The two 6.35 mm side walls of a strip tiller run on below its rear wall, where nothing joins them. Hold them at their distance of 407.3 mm inside, even if the 350 kg tiller slides sideways against a stump with its full weight, 3.4 kN. Each wall has a 13.5 mm hole for an M12 screw, 23 mm behind the rear wall's back face and 57 below its lower edge. A shoe that works in the soil has its back 29 mm ahead of the holes' axis. Soil and water reach everything here. Per year: 100.

The walls may be pushed together or pulled apart, so the part must work both ways. A round bar with a thread in each end does so: its end faces keep the walls apart, and the screws hold them on.

It is turned from S235 to 22 mm diameter and 407.3 long. The diameter comes from the thread, round which it leaves 5 mm of wall, and from the screw holes, which its end must cover. Pressed with 3.4 kN it sees about 19 MPa at its chamfered end faces, and buckling needs many times that load. Its surface stays 18 mm behind the shoe, so soil can fall through.

Each M12 thread is 26 mm deep, and the drilled hole runs on to give the tap room. The ends have 0.8 mm chamfers. Zinc plating guards the bar against wet soil, and it can be unscrewed when it is bent.

The model, in CadQuery:

```python
"""Stop rod."""

import math
import cadquery as cq

T6 = 6.35
PITCH = 1.75
TILLER_X = 210
TILLER_IN = TILLER_X - T6

d, length, thread = 22, 2 * TILLER_IN, 12
c = 0.8


def blind_tap(d, start, depth):
    """A tapped hole, with its core hole and the drill's point."""
    core, deep = round(d - PITCH - 0.01, 1), depth + 4 * PITCH
    point = deep + core / 2 / math.tan(math.radians(70))
    return (
        cq.Workplane("XZ")
        .polyline([
            (0, start),
            (d / 2, start),
            (d / 2, start - depth),
            (core / 2, start - depth),
            (core / 2, start - deep),
            (0, start - point),
        ])
        .close()
        .revolve(360, (0, 0), (0, 1))
    )


# A round bar along z, about its middle, tapped at both ends.
tap = blind_tap(thread, length / 2, 2 * thread + 2)
result = (
    cq.Workplane("XY")
    .circle(d / 2)
    .extrude(length / 2, both=True)
    .faces("<Z or >Z")
    .edges()
    .chamfer(c)
    .cut(tap)
    .cut(tap.mirror("XY"))
)
```
